The travel drive of a tracked demolition robot bolts to an upright 20 mm plate that stands square on the 12 mm end plate of the track frame. Two level 10 mm gussets, 200 mm apart inside, brace that corner, and each reaches about 150 mm along the end plate. We need the piece that closes the corner against sideways bending. Take the corner as datum. The sprocket turns 303 mm behind the end plate with a tip radius of 171 mm, and its near face is 50 mm out from the drive's plate. Chain pull and skid turns together bend the joint with about 2 kN m about the vertical. Mud and stones pack in here. Yearly need: 240.

Two gussets alone leave the corner open, and the drive's plate can flex between them. A slanted plate across the opening turns it into a closed box.

It is a plain rectangle of S355, 194 × 200 × 8 mm, laser-cut and welded in at 45°. Its inner face meets both plates 137 mm from the corner. At the sprocket's near face this leaves 34 mm to the teeth straight back and 24 mm square to the plate, where a square box of the same depth would run into them.

The plate lies 97 mm from the corner, so 2 kN m puts about 21 kN into it, or 13 MPa over 200 × 8 mm. Stress doesn't set the thickness; 8 mm suits welding to plates of 10 to 20 mm. The square-cut ends meet the plates at 45° and leave an open V on the outside, so they need no bevel before welding.

The part in build123d (millimetres):

```python
"""Mount web, drawn flat and not from the corner: the origin is the middle of one welded end, x runs to the other, and the inner face lies on z = 0."""

import math
from typing import NamedTuple
from build123d import *

class Eye(NamedTuple):
    """A round end of a plate: the outline runs round this circle."""
    x: float
    y: float
    r: float


WEB_T = 8
GUSSET_T = 10
MOUNT_EDGES, MOUNT_BOX = (-105, 115), 137  # two gussets and a slanted web close a box between the drive mount and the end plate


def polar(r, angle, about=(0, 0)):
    return (about[0] + r * math.cos(math.radians(angle)), about[1] + r * math.sin(math.radians(angle)))


def heading(a, b):
    return math.degrees(math.atan2(b[1] - a[1], b[0] - a[0]))


def oblong(x0, y0, x1, y1, r=0):
    return [(x0, y0, r), (x1, y0, r), (x1, y1, r), (x0, y1, r)]


def run(points, closed=True):
    """Lines and arcs, anticlockwise, through corners (x, y), rounded corners (x, y, radius) and Eyes."""
    reach = [p.r if isinstance(p, Eye) else 0 for p in points]
    count, lines = len(points), []
    for k in range(count if closed else count - 1):
        a, b, ra, rb = points[k], points[(k + 1) % count], reach[k], reach[(k + 1) % count]
        way = heading(a, b) - math.degrees(math.asin((rb - ra) / math.dist(a[:2], b[:2])))
        lines.append([polar(ra, way - 90, a), polar(rb, way - 90, b), way])
    arcs = {}
    for k in range(0 if closed else 1, len(lines)):
        p, before, after = points[k], lines[k - 1], lines[k]
        turn = (after[2] - before[2]) % 360
        if reach[k]:
            arcs[k] = polar(p.r, before[2] - 90 + turn / 2, p)
        elif len(p) > 2 and p[2]:
            turn -= 360 * (turn > 180)
            side, back = math.copysign(90, turn), p[2] * math.tan(math.radians(abs(turn) / 2))
            before[1], after[0] = polar(-back, before[2], p), polar(back, after[2], p)
            arcs[k] = polar(p[2], before[2] - side + turn / 2, polar(p[2], before[2] + side, before[1]))
    edges = []
    for k, (a, b, _) in enumerate(lines):
        if k in arcs:
            edges.append(Edge.make_three_point_arc(lines[k - 1][1], arcs[k], a))
        if math.dist(a, b) > 1e-6:
            edges.append(Edge.make_line(a, b))
    return Wire(edges)


def shape(points):
    """The face inside an outline."""
    face = Face(run(points))
    return face if face.normal_at().Z > 0 else -face


def plate(outline, thickness, holes=(), windows=()):
    """A flat plate from z = 0 up; holes: (diameter, centres); windows: outlines."""
    with BuildPart() as part:
        with BuildSketch():
            if isinstance(outline, list):
                add(shape(outline))
            else:
                Circle(outline / 2)
            for d, centres in holes:
                with Locations(*centres):
                    Circle(d / 2, mode=Mode.SUBTRACT)
            for window in windows:
                add(shape(window), mode=Mode.SUBTRACT)
        extrude(amount=thickness)
    return part.part


def strip(a, b, half, thickness, **more):
    """A cross plate that reaches from a to b in side view."""
    return plate(oblong(0, -half, math.dist(a, b), half), thickness, **more)


result = strip((MOUNT_BOX, 0), (0, MOUNT_BOX), (MOUNT_EDGES[1] - MOUNT_EDGES[0]) / 2 - GUSSET_T, WEB_T)
```
